This is the pressure body of a spray gun's shut-off valve. Positions run forward from its rear face.
- Gland, from the rear: M18 x 1 thread, 8 mm long, with a 16 x 1.5 O-ring under its head. Its 9 mm nose carries an O-ring at 17.2 to 19.2 and ends in the ball's seat at 21. Opened water leaves the nose sideways at 11.5.
- Ball: 6 mm, pressed back on the seat by a spring of 6.2 mm outside diameter that starts at 25.2 and is 12 long.
- Hose fitting, from the side at 28: M12 x 1, 8 mm long, 10 x 1.5 O-ring; feeds the ball's spring side.
- Pipe, from the front: M16 x 1.5, 17 mm long, 13.6 x 2 O-ring.
- The gun holds the front face at 71. It gives 35 mm of diameter as far as 41.5, and from there 30 mm, narrowing to 27.8 mm at 71.
- 6 L/min of water, up to 13.8 MPa. 50,000 a year.

Three threaded joints and a ball chamber in one small body mean a lot of cutting, so it is free-cutting brass C360, turned from 31 mm bar.

The body is 30 mm round where the side port enters and 23 mm round the pipe. Apart from the chamfered tip, the thinnest wall there is 3 mm, at the O-ring seat: 13.8 MPa on an 8.5 mm radius gives about 39 MPa. A flat 12 mm from the axis seats the hose fitting.

Water enters behind the ball and comes out round the gland, at the wrong end for the pipe. A 2.8 mm hole, drilled parallel to the axis and 6.9 mm off it, leads it forward past the ball chamber. It leaves about 1 mm of brass beside the gland's bore, and half that at the bore's lead-in, so it is drilled in a jig.

The 7 mm spring bore ends 2.8 mm before the pipe's bore; that web keeps the two sides apart. Seal bores have 30 degree lead-ins.

CAD program (CadQuery, mm):

```python
"""Valve body."""

import math
import cadquery as cq

LEAD, LEAD_ANGLE = 0.8, 30  # lead-in at the mouth of each bore that a seal enters
VALVE_L = 71
VALVE_PORT = 28
VALVE_FLAT = 12
VALVE_SEAT = 21
SEAT_D = 4
BALL_D = 6
METAL_STUB = 17
BALL_SPRING = (0.8, 6.2, 7, 16)
BALL_FITTED = 12


def ring(*corners):
    """A section of (diameter, z) corners, revolved about z."""
    points = [(d / 2, z) for d, z in corners]
    return cq.Workplane("XZ").polyline(points).close().revolve(360, (0, 0, 0), (0, 1, 0))


def rod(*corners):
    """The same, solid to the axis."""
    return ring((0, corners[0][1]), *corners, (0, corners[-1][1]))


def drilled(d, depth):
    """A hole up from z = 0 that ends in a drill's point."""
    return ring((0, 0), (d, 0), (d, depth), (0, depth + 0.3 * d))


def lead_in(d, mouth, way=-1):
    """The corners of the cone at the mouth of a bore that runs on along z this way."""
    return [(d + 2 * LEAD * math.tan(math.radians(LEAD_ANGLE)), mouth), (d, mouth + way * LEAD)]


NIPPLE_TAP, NIPPLE_DRILL, NIPPLE_SEAL = 9.5, 11, (12.7, 2)


def nipple_port():
    """With the flat that it lies in."""
    return rod(
        (100, 10), (100, 0),
        *lead_in(NIPPLE_SEAL[0], 0), (NIPPLE_SEAL[0], -NIPPLE_SEAL[1]),
        (12, -NIPPLE_SEAL[1]), (12, -NIPPLE_TAP),
        (11, -NIPPLE_TAP), (11, -NIPPLE_DRILL),
    )


PORT_SEAL = (17, 3)
BALL_Z = VALVE_SEAT + math.sqrt(BALL_D**2 - SEAT_D**2) / 2
BALL_SPRING_Z = BALL_Z + math.sqrt(BALL_D**2 - (BALL_SPRING[1] - 2 * BALL_SPRING[0]) ** 2) / 2
GLAND_ROOM = 15
VALVE_HOLE = (6.9, 2.8, 29)

outside = rod((28, 0), (30, 1), (30, 39), (23, 42), (23, VALVE_L - 1), (22, VALVE_L))

lower_bore = rod(
    *lead_in(18.7, 0, 1), (18.7, 2),
    (18, 2), (18, 9.5),
    (17, 9.5), (17, GLAND_ROOM),
    *lead_in(9.05, GLAND_ROOM, 1), (9.05, VALVE_SEAT + 1),
    (7, VALVE_SEAT + 1), (7, BALL_SPRING_Z + BALL_FITTED),
)

upper_bore = rod(
    *lead_in(PORT_SEAL[0], VALVE_L, -1), (PORT_SEAL[0], VALVE_L - PORT_SEAL[1]),
    (16, VALVE_L - PORT_SEAL[1]), (16, VALVE_L - METAL_STUB - 2.5),
    (14.5, VALVE_L - METAL_STUB - 2.5), (14.5, 40),
)

side_port = nipple_port().rotate((0, 0, 0), (1, 0, 0), -90).translate((0, VALVE_FLAT, VALVE_PORT))

valve = (
    outside
    .cut(lower_bore)
    .cut(upper_bore)
    .cut(side_port)
    .cut(drilled(*VALVE_HOLE[1:]).translate((0, -VALVE_HOLE[0], GLAND_ROOM)))
)

result = valve
```
